Round work is clamped to this part and turned under a welding torch, with the axis anywhere from vertical to horizontal.

- Load: 300 kg with the face level, 150 kg with it vertical, centred 100 mm out.
- Clamping: M12 and M14 bolts, on circles from 180 to 360 mm. Users need help to centre round work by eye.
- Spindle: flange 104 mm across, with four M8 threads on an 84 mm circle and an 8 mm dowel on the same circle, midway between two of them, standing out 8 mm. Screws can be reached only from the work side.
- A copper contact, 25 mm across, slides on the back at 237 mm radius and carries 300 A.
- The machine's frame lies 40 mm behind the working face. Plate, nuts and bolt tails must pass it.
- Spatter lands on it daily.
- The shop's lathe swings 300 mm.

Contact radius and frame gap settle most of this plate. A 500 mm diameter gives the contact a full track, and 28 mm of thickness leaves 12 mm to the frame. Nuts behind a plain back would use that up, so each of the six 16 mm slots has a nut way 38 mm wide and 12 mm deep. The ways end at 221 mm radius, inside the contact's track.

The slots take bolts on circles from 162 to 404 mm. Between neighbouring nut ways at least 43 mm of full plate remains.

S235 is bare, because paint would insulate the contact and the work. The blank is flame-cut, then milled all over, since it doesn't fit the lathe. That includes the V-shaped centring rings: four 0.5 mm deep, and six near the rim 0.25 mm deep.

A recess 4 mm deep centres the plate on the spindle's flange. The four M8 heads sink below the face, so work lies flat over them.

The part in FreeCAD (millimetres):

```python
"""Faceplate."""

import math
import FreeCAD as App
import Part
from FreeCAD import Vector

LEAD_IN = 0.5  # at the mouths of bores
EDGE_BREAK = 0.3  # on cut edges that a hand meets
M8_SINK_D, M8_SINK = 14.5, 8.5  # for the head of an ISO 4762 M8
DOWEL_OUT = 8
DOWEL_FREE = 8.03
TABLE_D, TABLE_T, TABLE_BORE, TABLE_EDGE = 500, 28, 36, 1
SLOTS, SLOT_W, SLOT_IN, SLOT_OUT = 6, 16, 73, 210  # for M12 and M14 clamping bolts
NUT_WAY_W, NUT_WAY = 38, 12  # behind each slot, for a large M12 washer; an M14 nut, washer and tail stand 7 out of it and pass the machine's frame by 5
RINGS, RING_DEPTH = (75, 120, 165, 210), 0.5
RIM_LINES, LINE_DEPTH = (220, 225, 230, 235, 240, 245), 0.25
RING_VEE = 120  # milled, since the lathe swings 300 only
TABLE_PCD = 84
TABLE_RECESS, TABLE_DOWEL = 4, DOWEL_OUT + 2
SPINDLE_FLANGE_D = 104
CLEAR = {3: 3.4, 4: 4.5, 5: 5.5, 6: 6.6, 8: 9, 10: 11}


def polar(r, angle):
    return r * math.cos(math.radians(angle)), r * math.sin(math.radians(angle))


def four(pcd, start=45):
    """Four places on a bolt circle."""
    return [polar(pcd / 2, start + 90 * k) for k in range(4)]


def chamfered(points):
    """An outline in which a third number on a corner is its chamfer."""
    out = []
    for k, p in enumerate(points):
        if len(p) == 2:
            out.append(p)
            continue
        for q in (points[k - 1], points[(k + 1) % len(points)]):
            share = p[2] / math.dist(p[:2], q[:2])
            out.append((p[0] + (q[0] - p[0]) * share, p[1] + (q[1] - p[1]) * share))
    return out


def half_section(points):
    """Half the section of a round piece, as (radius, z)."""
    corners = [Vector(r, 0, z) for r, z in chamfered(points)]
    return Part.Face(Part.makePolygon(corners + corners[:1]))


def slot_wire(width, z):
    """The outline of the slot on +x, at any width about the same end centres."""
    a, b, r = SLOT_IN + SLOT_W / 2, SLOT_OUT - SLOT_W / 2, width / 2
    return Part.Wire([
        Part.LineSegment(Vector(a, -r, z), Vector(b, -r, z)).toShape(),
        Part.Arc(Vector(b, -r, z), Vector(b + r, 0, z), Vector(b, r, z)).toShape(),
        Part.LineSegment(Vector(b, r, z), Vector(a, r, z)).toShape(),
        Part.Arc(Vector(a, r, z), Vector(a - r, 0, z), Vector(a, -r, z)).toShape(),
    ])


def around(shape):
    """The shape repeated at every slot."""
    return [shape.rotated(Vector(0, 0, 0), Vector(0, 0, 1), 360 / SLOTS * k) for k in range(SLOTS)]


def slot_mouths(width, z, depth):
    """Breaks the edges of the slots, or of their nut ways, where they open at z; depth runs into the metal."""
    mouth = Part.makeLoft([slot_wire(width + 2 * EDGE_BREAK, z), slot_wire(width, z + depth)], True, True)
    return around(mouth)


spread = math.tan(math.radians(RING_VEE / 2))
grooves = [(r, RING_DEPTH) for r in RINGS] + [(r, LINE_DEPTH) for r in RIM_LINES]
face = [p for r, deep in grooves for p in ((r - deep * spread, 0), (r, -deep), (r + deep * spread, 0))]
recess = TABLE_RECESS - TABLE_T
section = [(TABLE_BORE / 2, 0, LEAD_IN), *face, (TABLE_D / 2, 0, TABLE_EDGE), (TABLE_D / 2, -TABLE_T, TABLE_EDGE), (SPINDLE_FLANGE_D / 2, -TABLE_T, LEAD_IN),
           (SPINDLE_FLANGE_D / 2, recess), (TABLE_BORE / 2, recess)]
table = half_section(section).revolve(Vector(0, 0, 0), Vector(0, 0, 1), 360)

slot = Part.Face(slot_wire(SLOT_W, 0)).extrude(Vector(0, 0, -TABLE_T))
table = table.cut(around(slot))
nut_way = Part.Face(slot_wire(NUT_WAY_W, -TABLE_T)).extrude(Vector(0, 0, NUT_WAY))
table = table.cut(around(nut_way))
table = table.cut(slot_mouths(SLOT_W, 0, -EDGE_BREAK))
table = table.cut(slot_mouths(SLOT_W, NUT_WAY - TABLE_T, EDGE_BREAK))
table = table.cut(slot_mouths(NUT_WAY_W, -TABLE_T, EDGE_BREAK))

for x, y in four(TABLE_PCD):
    table = table.cut(Part.makeCylinder(CLEAR[8] / 2, TABLE_T, Vector(x, y, -TABLE_T)))
    table = table.cut(Part.makeCylinder(M8_SINK_D / 2, M8_SINK, Vector(x, y, -M8_SINK)))
    table = table.cut(Part.makeCone(M8_SINK_D / 2, M8_SINK_D / 2 + LEAD_IN, LEAD_IN, Vector(x, y, -LEAD_IN)))
table = table.cut(Part.makeCylinder(DOWEL_FREE / 2, TABLE_DOWEL, Vector(TABLE_PCD / 2, 0, recess)))

result = table
Part.show(result)
```
